Right-hand panel for the back of a plush dog's stuffed head. Datum: x = 0 on the centre line, y rearward from the neck's axis, z above the floor, in mm.
- Front seam, shared with the cheek and, above z 197, with the crown gusset, at y -9: an oval from z 118 to 211, reaching 56 sideways at z 159, slightly fuller than an ellipse.
- The other edge is sewn to its opposite hand on the centre line.
- Neck opening: 35.6 diameter about the upright neck axis, at the bottom.
- Inside, a hard cup 34 across reaches up to z 149 and needs filling round it.
- The head nods 8° each way about a cross axis at y 0, z 123. A 2.3 mm cord rises from the back at y 46 and should not be rubbed.
- Soft, short pile to match the body, 0.8 thick with the pile laid flat.
- 100,000 a year.

The cord limits how far the head may bulge. The panel closes at y 34, or 34.8 mm with the cloth. Nodding back 8° carries its rearmost part to about y 40, and the cord's near side is at y 44.9, so some 4 mm remain.

From the cheek seam the sections shrink slowly at first: still 53 mm to the side at y 3 and 44.5 at y 15.5. Then they round off quickly. That gives a full skull in a short depth, with room for filling behind the cup.

The panel is short-pile plush fabric, cut to a pattern and shaped by the filling behind it. It ends on the centre line, where the seam to the other half lets flat cloth take the double curve. The neck opening is cut out of its lower front edge.

CAD program (FreeCAD, mm):

```python
"""Nape right."""

import math
import FreeCAD as App
import Part
from FreeCAD import Vector

RIGHT = -1
HIP_Z = 78
NECK = (0, HIP_Z + 45)
PLUSH = 0.8
HEAD_SEAM = (-9, 56, 118, 211, 159, 2.15, 2.5)
NAPE = [HEAD_SEAM, (3, 53, 119, 208.5, 160, 2.1, 2.3), (15.5, 44.5, 124, 201.5, 161, 2.1, 2.1), (26.5, 31.5, 134.5, 189.5, 162, 2, 2),
        (32.5, 15, 150, 176, 163, 2, 2), (34, 0.5, 162.5, 163.5, 163, 2, 2)]
CARRIER_D = 34
ALONG_Y = App.Placement(Vector(0, 0, 0), App.Rotation(Vector(-1, 0, 0), Vector(0, 0, 1), Vector(0, 1, 0), "ZXY"))
LEFT_HALF = (90, 270)


def even(rows, count):
    """Rows at even steps, on curves that pass through the given ones and never overshoot them."""
    steps = [math.hypot(b[0] - a[0], max(abs(v - u) for u, v in zip(a[1:4], b[1:4]))) for a, b in zip(rows, rows[1:])]
    rates = [[(v - u) / h for u, v in zip(a, b)] for a, b, h in zip(rows, rows[1:], steps)]
    slopes = [rates[0], *([2 * p * q / (p + q) if p * q > 0 else 0 for p, q in zip(a, b)] for a, b in zip(rates, rates[1:])), rates[-1]]
    out = []
    for i in range(count):
        s, k = i * sum(steps) / (count - 1), 0
        while k < len(steps) - 1 and s > steps[k]:
            s, k = s - steps[k], k + 1
        t, h = s / steps[k], steps[k]
        out.append([(1 + 2 * t) * (1 - t) ** 2 * a + t * (1 - t) ** 2 * h * p + t * t * (3 - 2 * t) * b + t * t * (t - 1) * h * q
                    for a, b, p, q in zip(rows[k], rows[k + 1], slopes[k], slopes[k + 1])])
    return out


def on_oval(row, angle):
    """A point of a row's section. Fullness 2 is an ellipse, 3 is fuller."""
    along, half, low, high, mid, above, below = row
    c, s = math.cos(math.radians(angle)), math.sin(math.radians(angle))
    n, rise = (above, high - mid) if s > 0 else (below, mid - low)
    r = (abs(c) ** n + abs(s) ** n) ** (-1 / n)
    return Vector(half * r * c, mid + rise * r * s, along)


def sections(rows, span, at, count):
    """Points of the sections over a span of angles."""
    parts = max(round((span[1] - span[0]) / 15), 8)
    angles = [span[0] + (span[1] - span[0]) * k / parts for k in range(parts + 1)]
    return [[at.multVec(on_oval(row, a)) for a in angles] for row in even(rows, count)]


def lofted(grid):
    wires = []
    for line in grid:
        curve = Part.BSplineCurve()
        curve.interpolate(Points=line, Parameters=[float(k) for k in range(len(line))])
        wires.append(Part.Wire([curve.toShape()]))
    return Part.makeLoft(wires, False, False, False, 8).Faces[0]


def sheet(rows, span, at=ALONG_Y, count=14):
    """An open surface through the rows."""
    return lofted(sections(rows, span, at, count))


def trimmed(face, cutter):
    """The largest part of a surface that lies outside a solid."""
    return max(face.cut(cutter).Faces, key=lambda f: f.Area)


def neck_way():
    way = Part.makeCylinder((CARRIER_D + 2 * PLUSH) / 2, 30, Vector(0, NECK[0], NECK[1] - 20))
    # the seam faces -x, clear of the nape
    return way.rotated(Vector(0, 0, 0), Vector(0, 0, 1), 180)


def nape_inside():
    return trimmed(sheet(NAPE, LEFT_HALF), neck_way())


def thickened(face, thickness):
    """A solid between a surface and its offset, with ruled walls along the border."""
    outside = face.makeOffsetShape(thickness, 1e-5).Faces[0]
    walls = []
    for edge in face.Edges:
        other = min(outside.Edges, key=lambda e: e.CenterOfMass.distanceToPoint(edge.CenterOfMass))
        low = edge.Curve.toBSpline(*edge.ParameterRange)
        high = other.Curve.toBSpline(*other.ParameterRange)
        walls.append(low.makeRuledSurface(high).toShape())
    skin = Part.Compound([face, outside, *walls])
    skin.sewShape(1e-3)
    return Part.makeSolid(skin.Shells[0])


inside = nape_inside()
thickness = PLUSH
side = RIGHT

panel = thickened(inside, thickness)
if side == RIGHT:
    panel = panel.mirror(Vector(0, 0, 0), Vector(1, 0, 0))

result = panel
Part.show(result)
```
